This fixed axle carries the front wheel of a rubber track, out of doors in mud and water. It stands square on a 19 mm steel plate with a 24 mm hole; the plate's outer face is the datum, and its back slides on a flat pad, so nothing may stand out there. The wheel's middle lies 79.25 mm out. It runs on two sealed bearings, 20 mm bore and 14 mm wide, whose outer sides are 94 mm apart and whose inner rings are 28.6 mm across at the face. The wheel needs about 0.4 mm of end float and must come off outward. Bolt washers beside the axle leave a radius of 19 mm free when the plate is slid right back. When a jammed track is pulled in reverse, 5.6 kN acts across the axle at the wheel's middle. Yearly need: 300.

The bearings fix the journal at 20 mm, so strength has to come from the material. At the shoulder, 47 mm from the load, the bending stress is 5,600 × 47 / 782 mm³ = 337 MPa. Mild steel would yield; quenched and tempered 42CrMo4 does not.

The axle is turned from bar in two chuckings. A 34 mm collar, 32.25 mm long, sets the wheel's distance from the plate and gives a weld a broad foot. Its outer edge has a 3.5 mm chamfer, so the face that meets the bearing is 27 mm across and touches only the inner ring.

The journal is 94.4 mm long against 94 mm of wheel, which sets the float once a washer is screwed against its end. An M8 thread, 16 mm deep, takes that screw.

At the other end a 23.96 mm spigot enters the plate but stops 3 mm short of its back. The recess leaves room for a weld below the sliding face.

CAD program (CadQuery, mm):

```python
"""Idler axle. z runs outward from the middle of the vehicle; the plate's outer face, the datum, lies at z = 235.75."""

import cadquery as cq

T13 = 12.7
T19 = 19.05
PITCH = 1.25
WALL_Y = 204
TRACK_Y = 315
WHEEL_HALF = 47
SEAT_Y = WALL_Y + T13
END_FLOAT = 0.4  # of the wheel; the lengths that set it stray by 0.25 at most
AXLE_END = TRACK_Y + WHEEL_HALF + END_FLOAT


def tapped(d, core, mouth, end):
    """Blind threads from mouth down to end, with the tap drill's run-out and point."""
    floor, point = end - 2 * PITCH, 0.3 * core
    return (
        cq.Workplane("XZ")
        .polyline([(0, mouth), (d / 2, mouth), (d / 2, end), (core / 2, end), (core / 2, floor), (0, floor - point)])
        .close()
        .revolve(360, (0, 0), (0, 1))
    )


start, face, shoulder = SEAT_Y + 3, SEAT_Y + T19, TRACK_Y - WHEEL_HALF

result = (
    cq.Workplane("XY", origin=(0, 0, start))
    .circle(23.96 / 2)
    .extrude(face - start)
    .faces("<Z")
    .edges()
    .chamfer(1)
    .faces(">Z")
    .workplane()
    .circle(34 / 2)
    .extrude(shoulder - face)
    .faces(">Z")
    .edges()
    .chamfer(3.5)
    .faces(">Z")
    .workplane()
    .circle(19.97 / 2)
    .extrude(AXLE_END - shoulder)
    .faces(">Z")
    .edges()
    .chamfer(1)
    .cut(tapped(8, 6.8, AXLE_END, AXLE_END - 16))
)
```
